Under the cover of an oil-filled transformer, each 10 kV bushing ends in an M12 rod. Two winding leads have to be joined to it. Each carries 10.5 A, and together they feed the 18.2 A of the line.

- Rod: your part is clamped on it between an M12 nut above and a 20 mm washer below.
- Leads: copper cores of 2.8 mm, 4.8 mm over their paper. They arrive side by side, 5 mm apart between centres, square to the rod.

The leads are joined to the part by heat, well away from the cover and its seals. Only then does the part go on the rod, and it must come off again for repair.

Everything here is live at 10 kV, with impulses of 75 kV. The earthed tank wall is 62 mm from the rod's axis and needs 20 mm of clear oil, so stay within 40 mm of that axis. The oil reaches about 100 °C. Build rate: 1,800 a year.

Two small leads must join one rod and still come off it. A flat lug does this: an eye for the rod and a tongue for the leads. The leads are silver-brazed to the tongue clear of the cover, and the eye is bolted on last.

It is laser-cut from 2 mm copper, which conducts and brazes well, then tumbled and tinned. Before brazing, the tin is ground off the tongue where the leads lie, since it would melt into the braze and could make it brittle. There are no bends.

The eye is 24 mm across with a 13 mm hole, so the 20 mm washer bears fully on it. The tongue is 14 mm wide. Two bare cores at 5 mm spacing take up 7.8 mm, which leaves 3 mm on each side for the braze. It reaches 32 mm from the rod's axis, 22 mm beyond the washer and inside the 40 mm limit.

Current does not decide the thickness. Across the eye's hole the section is (24 - 13) × 2 = 22 mm², so 18.2 A gives 0.8 A/mm². The tongue's corners are rounded by 3 mm, since sharp live corners would concentrate the field in the oil.

The part in FreeCAD (millimetres):

```python
"""HV lug. The eye is clamped on the rod; two leads of the delta are brazed to the tongue."""

import FreeCAD as App
import Part
from FreeCAD import Vector

HV_STEM = 12
HV_LUG_T = 2
HV_LUG_D = 24
HV_LUG_W = 14
HV_LUG_REACH = 32
WASHER_BORE = {5: 5.3, 8: 8.4, 10: 10.5, 12: 13, 16: 17}

blank = Part.makeBox(HV_LUG_REACH, HV_LUG_W, HV_LUG_T, Vector(0, -HV_LUG_W / 2, 0))
blank = blank.fuse(Part.makeCylinder(HV_LUG_D / 2, HV_LUG_T)).removeSplitter()
corners = [e for e in blank.Edges if e.BoundBox.ZLength > HV_LUG_T / 2 and e.CenterOfMass.x > 0]
blank = blank.makeFillet(3, corners)
lug = blank.cut(Part.makeCylinder(WASHER_BORE[HV_STEM] / 2, HV_LUG_T))

result = lug
Part.show(result)
```
